On the tool tray under a lathe's control panel, the operator wants an upright peg for loose pieces with a hole of 8 mm or more, such as washers, rings and ring spanners, so that they do not slide off. The tray's shelf is bare stainless sheet, 2 mm thick and full of drain slots; the peg stands on a solid strip 18 mm wide between two rows of them, and the room above the shelf is 240 mm high, through which pieces are also lifted off. Wet and oily hands reach past it all day and may knock its tip sideways with 20 N; 600 are needed a year.

A length of 6 mm round rod is enough here. It passes through every 8 mm hole, and on the 18 mm strip it leaves 6 mm on each side for the weld.

At 150 mm tall it leaves 90 mm of free height above its tip for lifting a piece off.

A knock of 20 N at the tip bends the foot with 20 × 150 / 21.2 mm³ = 141 MPa. Welding softens stainless 304 there to a yield strength of about 210 MPa, so the post springs back. A 5 mm rod would see 244 MPa and could stay slightly bent.

The rod is the same kind of steel as the bare tray, so the welded joint needs no paint that tools would chip. Bright rod already has its finished diameter and surface, so it need only be sawn to length and rounded at the tip before welding. A square sawn edge there could cut a hand that reaches past, so the tip has a radius of 2 mm.

The model, in OpenSCAD:

```openscad
// Tray post, drawn lying along x: the welded foot is at x = 0, the tip at x = 150.

$fn = 96;

outside = 6;
width = 150;
tip_radius = 2;  // no sharp edge for hands that reach past

rotate([0, 90, 0])
    rotate_extrude()
        polygon([
            [0, 0],
            [outside / 2, 0],
            for (a = [0 : 360 / $fn : 90])
                [outside / 2 - tip_radius * (1 - cos(a)), width - tip_radius * (1 - sin(a))],
            [0, width]
        ]);
```
